Drive wheel for a crawler's rubber track, 50 a year.

The track has forged steel cores, 25 in diameter, at 60 mm pitch. Thirteen of them go round per turn, with their centres at radius 114.5. Between the cores the belt has windows, 32 long and 24 wide; its outer face runs at radius 130.

The sprocket sits on a bought wheel drive. That has a register of 114.9 diameter and a flange face 9.5 mm inboard of the track's centre plane, with nine M10 threads on a 134 mm circle. The sprocket must come off outward.

Torque is 480 Nm, with peaks of 560, in both directions. Sand and small stones get between tooth and core all the time, and the customer changes the sprocket himself.

Grit between steel faces wears the teeth, so the whole wheel is 450 HB plate. A flat ring needs only laser cutting, then one set-up for the 115 mm bore and the bolt circle, which keeps the teeth true to the drive.

Plate of 19 mm, seated on the flange, lies centred in the track and leaves 2.5 mm on either side in the 24 mm windows.

Thirteen gullets of 13 mm radius hold the 12.5 mm cores with a little room. Their flanks open outward by 35 degrees, so cores roll in and out and push grit ahead of them. The tips end at radius 128, 2 mm short of the belt's outer face, so they don't touch the ground.

At 560 Nm one tooth might carry 560 / 0.1145 = 4.9 kN. The nine screws see 0.9 kN each. Between their holes and the gullets 29 mm of plate remain.

The model, in FreeCAD:

```python
"""Sprocket."""

import math

import FreeCAD as App
import Part
from FreeCAD import Vector

T19 = 19.05
CLEAR = {5: 5.5, 6: 6.6, 8: 9, 10: 11, 12: 13, 16: 17, 20: 21}
TEETH = 13
CORE_R, CORE_D = 114.5, 25  # forged cores between the belt's windows
SPROCKET_R, SPROCKET_PCD, SPROCKET_SCREWS = 128, 134, 9
HUB_D = 115


def polar(radius, angle):
    a = math.radians(angle)
    return Vector(radius * math.cos(a), radius * math.sin(a), 0)


base = Vector(0, 0, -T19 / 2)
axis = Vector(0, 0, 1)
SPROCKET_HOLES = [
    base + polar(SPROCKET_PCD / 2, 180 + i * 360 / SPROCKET_SCREWS)
    for i in range(SPROCKET_SCREWS)
]

r, flare = CORE_D / 2 + 0.5, 35
center = base + Vector(CORE_R + 0.4, 0, 0)
start = center + polar(r, 90 + flare)
end = center + polar(r, 270 - flare)
a = start + polar(30, flare)
b = end + polar(30, -flare)
seat = Part.Arc(start, center + polar(r, 180), end).toShape()
flanks = [
    Part.LineSegment(end, b).toShape(),
    Part.LineSegment(b, a).toShape(),
    Part.LineSegment(a, start).toShape(),
]
gullet = Part.Face(Part.Wire([seat] + flanks)).extrude(Vector(0, 0, T19))

cuts = [
    gullet.rotated(Vector(0, 0, 0), axis, 90 + i * 360 / TEETH)
    for i in range(TEETH)
]
cuts.append(Part.makeCylinder(HUB_D / 2, T19, base))
cuts += [Part.makeCylinder(CLEAR[10] / 2, T19, p) for p in SPROCKET_HOLES]

sprocket = Part.makeCylinder(SPROCKET_R, T19, base).cut(cuts).removeSplitter()

result = sprocket
Part.show(result)
```
